Fill and seal a wound magnetizing head. The filling holds the wires against their pulse forces, about 55 N outward in each 18 mm long slot, insulates 800 V with at least 1.2 mm of cover, and passes heat to the core.

Heights are from the flange's top. The pole faces, finally 52 mm across, run from 13.5 to 31.5; the wires reach radius 24.5. A rotor of 52.1 mm bore slides over everything above height 10. Below that, the head stands in a plate opening of 53.5 mm. A cap's rim, 51.7 mm across, hangs at 35.5; its boss needs a 32 mm hole. The hub's shoulder is 32 mm too.

Wires leave through 6 and 3.3 mm holes in the 16 mm flange and a sensor channel in its underside. The 6 mm holes continue through 17 mm of insulating plate. All must be sealed. 60 heads a year.

Air bubbles between 800 V wires could break down, so epoxy is poured under vacuum into an open sleeve round the head. It also runs down the wire holes and into the sensor channel, and seals them in the same pour.

The head is cast at 52.4 mm, then resin and pole faces are ground together to 52 mm. That makes them flush, with nothing for the rotor to catch on. A collar of the cast size stays up to height 4. There the grinding can stop short of the flange, and the collar still clears the plate's opening by 0.55 mm all round.

Over the wires remain 1.5 mm of resin. If only this layer held a slot's wires, its shear would be 55 / (2 × 18 × 1.5) = 1 MPa, so no slot wedges are needed. The top is faced at 35.4, just under the cap's rim, with a 0.25 mm chamfer.

The model, in CadQuery:

```python
"""Potting. Resin flush with the pole faces; it fills the sensor channel, and seals the pulse wire through flange and terminal plate."""

import cadquery as cq
from math import cos, radians, sin, tan


def polar(r, angle):
    return r * cos(radians(angle)), r * sin(radians(angle))


POLES, HEAD_D, HEAD_H = 12, 52, 37  # takes a rotor with a bore of 52.1 to 52.3
POLE_PITCH = 360 / POLES
CORE_Z = 13.5
LAYER_H = 6
CORE_BORE = 28
CORE_H = 3 * LAYER_H
SLOT_W, SLOT_ROOT, TOOTH_R = 4.2, 17.3, 1
CAST_D, RUN_OUT = HEAD_D + 0.4, 4  # core and resin before grinding; a collar of that size stays at the foot
CAP_RIM = 1.5
POTTING_H, POTTING_EDGE = HEAD_H - CAP_RIM - 0.1, 0.25
SHOULDER_D = 32
PULSE_R, PULSE_BUILD, PULSE_W, PULSE_END = 22, 5, 3.7, 2.4
PULSE_WIRE = 1.7
BAND_T = 0.8
SENSE_R, SENSE_BUILD, SENSE_W, SENSE_END = 18, 0.8, 0.8, 1.6
SENSE_LEAD = 0.6
BAR_Y, TAIL_X, SENSE_TOOTH = 12.5, 19, -120  # the pulse winding's tails end at two bus bars under the insulating plate, with 13 of creepage between them
PULSE_TAILS, SENSE_TAILS = [(TAIL_X, s * BAR_Y) for s in (-1, 1)], [(-12, -20), (-6, -20)]
CRANK_LOW, CRANK_HIGH, CRANK_R = 2, 8.5, 3
PROBES_AT = [polar(PULSE_R, tooth) for tooth in (-90, -60)]  # the NTC that is read, and the PTC that trips
PROBE_D, PROBE_L, PROBE_LEAD, PROBE_REACH = 2.4, 5, 1.8, 22
PIN_D, PIN_L, PIN_OUT, PIN_CUP = 1.5, 18, 8, 3  # solder pins of the sense winding
FLANGE_W, FLANGE_T = 70, 16
PIN_Y = PIN_L - PIN_OUT - FLANGE_W / 2
TAIL_HOLE, LEAD_HOLE = 6, 3.3
CHANNEL_W, CHANNEL_H, CHANNEL_Y, CHANNEL_R, SENSOR_Z = 34, 8, -16, 3, -12.5  # leads the sensors' wires out at the front
DECK_T = 17


def channel():
    """The room of the sensor channel in the flange's underside."""
    return (
        cq.Workplane(origin=(0, -FLANGE_W / 2, -FLANGE_T))
        .box(CHANNEL_W, FLANGE_W / 2 + CHANNEL_Y, CHANNEL_H, centered=(True, False, False))
        .edges("|Z and >Y")
        .fillet(CHANNEL_R)
    )


def make_core():
    """Bonded sheets with one open slot for each pole; the slots' edges are rounded where the wire bends."""
    slots = (
        cq.Workplane(origin=(0, 0, CORE_Z))
        .polarArray(SLOT_ROOT + HEAD_D / 4, POLE_PITCH / 2, 360, POLES)
        .slot2D(HEAD_D / 2, SLOT_W)
        .extrude(CORE_H)
    )
    return (
        ring(CORE_BORE / 2, HEAD_D / 2, CORE_Z, CORE_H)
        .cut(slots)
        .faces("<Z or >Z")
        .edges()
        .filter(lambda e: e.geomType() == "LINE" or e.radius() < SLOT_W)
        .fillet(TOOTH_R)
    )


def ring(inner, outer, z, height):
    return cq.Workplane(origin=(0, 0, z)).circle(outer).circle(inner).extrude(height)


def tooth_room(r, build, width, z, height):
    """What a winding leaves free round the tooth on the x axis."""
    spokes = (
        cq.Workplane()
        .polarArray(r, POLE_PITCH / 2, 360, POLES)
        .box(3 * build, width, HEAD_H, centered=(True, True, False))
    )
    return ring(r - build, r + build, z, height).cut(spokes).solids(">X")


def wire(d, *points):
    """A round wire that starts downward and bends at each point."""
    points = [cq.Vector(*p) for p in points]
    edges, start = [], points[0]
    for before, corner, after in zip(points, points[1:], points[2:]):
        back, ahead = (before - corner).normalized(), (after - corner).normalized()
        reach = CRANK_R / tan(back.getAngle(ahead) / 2)
        bend, end = corner + back * reach, corner + ahead * reach
        edges += [cq.Edge.makeLine(start, bend), cq.Edge.makeTangentArc(bend, back * -1, end)]
        start = end
    edges.append(cq.Edge.makeLine(start, points[-1]))
    path = cq.Wire.assembleEdges(edges)
    return cq.Workplane(origin=points[0].toTuple()).circle(d / 2).sweep(path, transition="transformed")


def crank(r, angle, tail):
    """A winding's end, from its slot into its hole in the flange."""
    return [(*polar(r, angle), CORE_Z), (*polar(r, angle), CRANK_HIGH), (*tail, CRANK_LOW)]


def make_pulse_winding():
    """A wave laid twice round and twice back: four wires a slot, two over each end of each tooth, no current round the axis."""
    window = tooth_room(PULSE_R, PULSE_BUILD, PULSE_W, CORE_Z, CORE_H)
    # the turns are drawn as the room that they fill
    winding = (
        ring(PULSE_R - PULSE_BUILD / 2, PULSE_R + PULSE_BUILD / 2, CORE_Z - PULSE_END, CORE_H + 2 * PULSE_END)
        .edges(cq.selectors.RadiusNthSelector(0))
        .fillet(PULSE_WIRE / 2)
    )
    for i in range(POLES):
        winding = winding.cut(window.rotate((0, 0, 0), (0, 0, 1), i * POLE_PITCH))
    for side, tail in zip((-1, 1), PULSE_TAILS):
        below = (*tail, -FLANGE_T - DECK_T - 1)
        winding = winding.union(wire(PULSE_WIRE, *crank(PULSE_R, side * POLE_PITCH / 2, tail), below))
    return winding


def make_sense_winding():
    """One wave through all twelve slots, open at the tooth between its ends."""
    window = tooth_room(SENSE_R, SENSE_BUILD, SENSE_W, CORE_Z, CORE_H + SENSE_END)
    winding = ring(SENSE_R - SENSE_BUILD / 2, SENSE_R + SENSE_BUILD / 2, CORE_Z - SENSE_END, CORE_H + 2 * SENSE_END)
    for z, start, count in ((0, 0, POLES // 2), (-SENSE_END, POLE_PITCH, POLES // 2), (-SENSE_END, 0, 1)):
        for i in range(count):
            angle = SENSE_TOOTH + start + i * 2 * POLE_PITCH
            winding = winding.cut(window.rotate((0, 0, 0), (0, 0, 1), angle).translate((0, 0, z)))
    for side, tail in zip((-1, 1), SENSE_TAILS):
        lead = crank(SENSE_R, SENSE_TOOTH + side * POLE_PITCH / 2, tail)
        winding = winding.union(wire(SENSE_LEAD, *lead, (*tail, SENSOR_Z), (tail[0], PIN_Y - PIN_CUP, SENSOR_Z)))
    return winding


def make_band():
    """Glass roving, wound tight round the end turns against their bursting force."""
    return ring(PULSE_R + PULSE_BUILD / 2, PULSE_R + PULSE_BUILD / 2 + BAND_T, 0, PULSE_END)


def make_thermistor():
    """The bead below the end turns, from the origin down; its sleeved leads are drawn until they have left the resin."""
    drop = SENSOR_Z - CORE_Z + PULSE_END
    return (
        cq.Workplane()
        .circle(PROBE_D / 2)
        .extrude(-(PROBE_L - PROBE_D / 2))
        .union(wire(PROBE_LEAD, (0, 0, -PROBE_D), (0, 0, drop), (0, -PROBE_REACH, drop)))
    )


def make_flux_pins():
    return (
        cq.Workplane("XZ", origin=(0, PIN_Y, 0))
        .pushPoints([(x, SENSOR_Z) for x, _ in SENSE_TAILS])
        .circle(PIN_D / 2)
        .extrude(PIN_L)
    )


def potted_pieces():
    """What the resin is cast round."""
    band, probe = make_band(), make_thermistor()
    return [
        make_core(),
        *[band.translate((0, 0, z)) for z in (CORE_Z - PULSE_END, CORE_Z + CORE_H)],
        *[probe.translate((*p, CORE_Z - PULSE_END)) for p in PROBES_AT],
        make_flux_pins(),
        make_pulse_winding(),
        make_sense_winding(),
    ]


potting = (
    cq.Workplane()
    .circle(HEAD_D / 2)
    .extrude(POTTING_H)
    .faces(">Z")
    .edges()
    .chamfer(POTTING_EDGE)
    .union(cq.Workplane().circle(CAST_D / 2).extrude(RUN_OUT))
    .cut(cq.Workplane().circle(SHOULDER_D / 2).extrude(HEAD_H))
    .union(cq.Workplane().pushPoints(SENSE_TAILS + PROBES_AT).circle(LEAD_HOLE / 2).extrude(-FLANGE_T))
    .union(cq.Workplane().pushPoints(PULSE_TAILS).circle(TAIL_HOLE / 2).extrude(-(FLANGE_T + DECK_T)))
    .union(channel())
)
for piece in potted_pieces():
    potting = potting.cut(piece)

result = potting
```
